Please frame the on/off slider in the rear panel, so that the opening looks finished and the thumb finds the grip.

Datum is the panel's face at the middle of its opening, which is 24.5 x 54.5 mm with 9.2 mm corners in a 2.5 mm wall. The slider's plate runs 4.1 mm behind that face. Its curved grip, 11.4 mm wide, rises 6 mm from the plate; it spans 1.4 to 5.2 mm above the middle when up, and moves 7.5 mm down. From behind, a cage presses forward with a rim 22.4 x 45.5 mm, 3.9 mm behind the face. The panel's posts for its screws, 6.4 mm across, stand 19 mm either side of the middle. Thumb loads only, outdoors and under water. 40,000 a year.

The cage already presses forward, so the bezel needs no fastening. A flange of 27.4 x 57.4 mm sits behind the panel's wall and overlaps the opening by 1.5 mm a side. It is 1.4 mm thick, which fills the space between the wall and the cage's rim, and it passes the screw posts with 2 mm to spare.

The front part is 24 x 54 mm, a quarter of a millimetre clear all round, and stands 0.4 mm proud with a chamfered edge.

The window is 14 x 22 mm at the back, set 4 mm above the middle to suit the grip's travel, and it leaves 0.9 mm under the middle of the grip at the bottom, but only 0.4 mm at the grip's ends, where the window's corners round in. Its sides flare by 10 degrees towards the thumb. The slider's plate passes 0.2 mm behind the flange. I mould it in ASA for the sun, parted and gated on the flange, where the mark is hidden.

I core it from behind, 2.3 mm deep, to leave a 2 mm face. Left solid, it would be 4.3 mm from back to front round the window, and the 1.4 mm flange that feeds it, a third of that, would freeze long before it, so the face that shows would sink. With the core, no wall is over 2 mm, and the flange is 70% of that, which is thick enough for a gate to pack it. A 1.5 mm wall stays round the window for the slider's plate, and a 2 mm wall inside the edge of the front part for the cage's rim.

CAD program (build123d, mm):

```python
"""Slider bezel. About its own middle, with its face up and the panel's face on z = 0."""

import math
from build123d import *

WALL = 2.5
DRAFT = 0.7
CUT = Mode.SUBTRACT
BEZEL = (43.7, 131.5)
BEZEL_SIZE = (24, 54)
WINDOW_Z = 135.5
WINDOW_SIZE = (15, 23)
BEZEL_BACK = -3.9
BEZEL_CORE = 2.3  # depth from behind; leaves a 2 mm face


def slope(degrees):
    return math.tan(math.radians(degrees))


def level(z):
    return Plane.XY.offset(z)


def oblong(plane, at, w, h, r=0):
    """A rectangle on plane with corners of radius r."""
    with BuildSketch(plane) as outline:
        with Locations(at):
            RectangleRounded(w, h, r) if r else Rectangle(w, h)
    return outline.sketch.face()


def skin(faces, ruled=True):
    return Solid.make_loft([face.outer_wire() for face in faces], ruled)


def pad(plane, at, w, h, length, r=0, draft=DRAFT):
    """A rib or pocket, w x h on plane, that narrows along the plane's normal (against it, if length is negative)."""
    less = abs(length) * slope(draft)
    return skin([oblong(plane, at, w, h, r), oblong(plane.offset(length), at, w - 2 * less, h - 2 * less, r and max(r - less, 0.1))])


window = (0, WINDOW_Z - BEZEL[1])
with BuildPart() as bezel:
    add(pad(level(-WALL), (0, 0), *BEZEL_SIZE, WALL + 0.4, 9))
    chamfer(bezel.edges().group_by(Axis.Z)[-1], 0.4)
    add(pad(level(-WALL), (0, 0), BEZEL_SIZE[0] + 3.4, BEZEL_SIZE[1] + 3.4, BEZEL_BACK + WALL, 10, 0))
    add(pad(level(BEZEL_BACK), window, WINDOW_SIZE[0] - 1, WINDOW_SIZE[1] - 1, 4.6, 6.5, -10), mode=CUT)
    # core, between a 2 mm wall for the cage's rim and a 1.5 mm wall round the window
    add(pad(level(BEZEL_BACK), (0, 0), BEZEL_SIZE[0] - 4, BEZEL_SIZE[1] - 4, BEZEL_CORE, 7)
        - pad(level(BEZEL_BACK), window, WINDOW_SIZE[0] + 2, WINDOW_SIZE[1] + 2, BEZEL_CORE, 8, -10), mode=CUT)

result = bezel.part
```
